Holds the idle end of a 1.1 m roller brush on its beam. Origin: brush axis; x forward, z up.

- Beam end: 30 × 80 mm, centred at x -104, z 14. Two M8 bolts enter it at z 38 and -10; two 4 mm dowels stand 3 mm out of it at z 0 and 28.
- A 50 mm bearing housing sits on the outer face, held from inside by three M4 screws on a 39 mm circle, the first straight ahead.
- The 28 mm bearing stays on the shaft when the plate is pulled off sideways to change the brush, and reaches 1.5 mm into the plate in use.
- After refitting, the brush axis must return to within 0.4 mm.
- The bristles reach 68 mm from the axis and must touch the glass first.
- A sideways knock on the nose: 150 N.
- Sprayed with water; 300 a year.

The knock decides the thickness. With the nose 121 mm ahead of the beam's front edge, 150 N gives 18 N m there. On an 80 × 6 mm section that is 38 MPa, comfortable for aluminium 5052. At 3 mm it would be four times as much, about 150 MPa, which is too close to the yield point of about 190.

The plate is laser-cut, with a straight taper from the beam's full height to a 32 mm nose radius. That leaves a rim round the 50 mm housing and stays 36 mm inside the bristles.

The centre hole is 29 mm, so the plate slides off over the bearing and doesn't rub on it in use.

M8 clearance holes alone would let the brush shift. The dowel holes are reamed to 4.1 mm, and 0.1 mm of play over their 28 mm spacing grows to about 0.4 mm at the brush. They are 3.5 mm deep and blind, which keeps the outer face closed. They are masked when the plate is powder coated.

The model, in CadQuery:

```python
"""End plate. The brush's axis is the z axis; x runs forward and y up. It slides off over the idle bearing, which floats in its boss."""

import math
from math import cos, radians, sin
import cadquery as cq

TUBE_W = 30
PLATE_T = 6
CLEAR = {3: 3.4, 4: 4.5, 5: 5.5, 6: 6.6, 8: 9}
B6001 = (12, 17.1, 28, 8)
BEAM_Y, BEAM_Z, BEAM_H, BEAM_BOLT_DZ = 386, 82, 80, 24
DOWEL_D = 4
DOWEL_OUT = 3
DOWEL_SPAN = 28
DOWEL_PLAY = 0.1
BRUSH_Y, BRUSH_D = 490, 136
BRUSH_Z = BRUSH_D / 2
NOSE_R = 32
BOSS_PCD = 39


def polar(r, angle):
    return r * cos(radians(angle)), r * sin(radians(angle))


def on_circle(pcd, count, start=45):
    return [polar(pcd / 2, start + k * 360 / count) for k in range(count)]


def row(count, pitch):
    return [(k - (count - 1) / 2) * pitch for k in range(count)]


BOSS_SCREWS = on_circle(BOSS_PCD, 3, 0)
BEAM_FROM_BRUSH = BEAM_Y - BRUSH_Y, BEAM_Z - BRUSH_Z
DOWEL_SPOTS = [(BEAM_FROM_BRUSH[0], BEAM_FROM_BRUSH[1] + dz) for dz in row(2, DOWEL_SPAN)]
DOWEL_HOLE, DOWEL_DEPTH = DOWEL_D + DOWEL_PLAY, DOWEL_OUT + 0.5
BEAM_BOLTS = [(BEAM_FROM_BRUSH[0], BEAM_FROM_BRUSH[1] + dz) for dz in row(2, 2 * BEAM_BOLT_DZ)]


def touch(p, s):
    return polar(NOSE_R, math.degrees(math.atan2(p[1], p[0]) + s * math.acos(NOSE_R / math.hypot(*p))))


y, z = BEAM_FROM_BRUSH
upper, lower = (y + TUBE_W / 2, z + BEAM_H / 2), (y - TUBE_W / 2, z - BEAM_H / 2)

plate = (
    cq.Workplane("XY")
    .moveTo(*touch(upper, -1))
    .lineTo(*upper)
    .lineTo(lower[0], upper[1])
    .lineTo(*lower)
    .lineTo(*touch(lower, 1))
    .threePointArc((NOSE_R, 0), touch(upper, -1))
    .close()
    .extrude(PLATE_T / 2, both=True)
)

result = (
    plate.faces(">Z")
    .workplane(origin=(0, 0, 0))
    .hole(B6001[2] + 1)
    .pushPoints(BOSS_SCREWS)
    .hole(CLEAR[4])
    .pushPoints(BEAM_BOLTS)
    .hole(CLEAR[8])
    .pushPoints(DOWEL_SPOTS)
    .hole(DOWEL_HOLE, DOWEL_DEPTH)  # blind, from the inner face
)
```
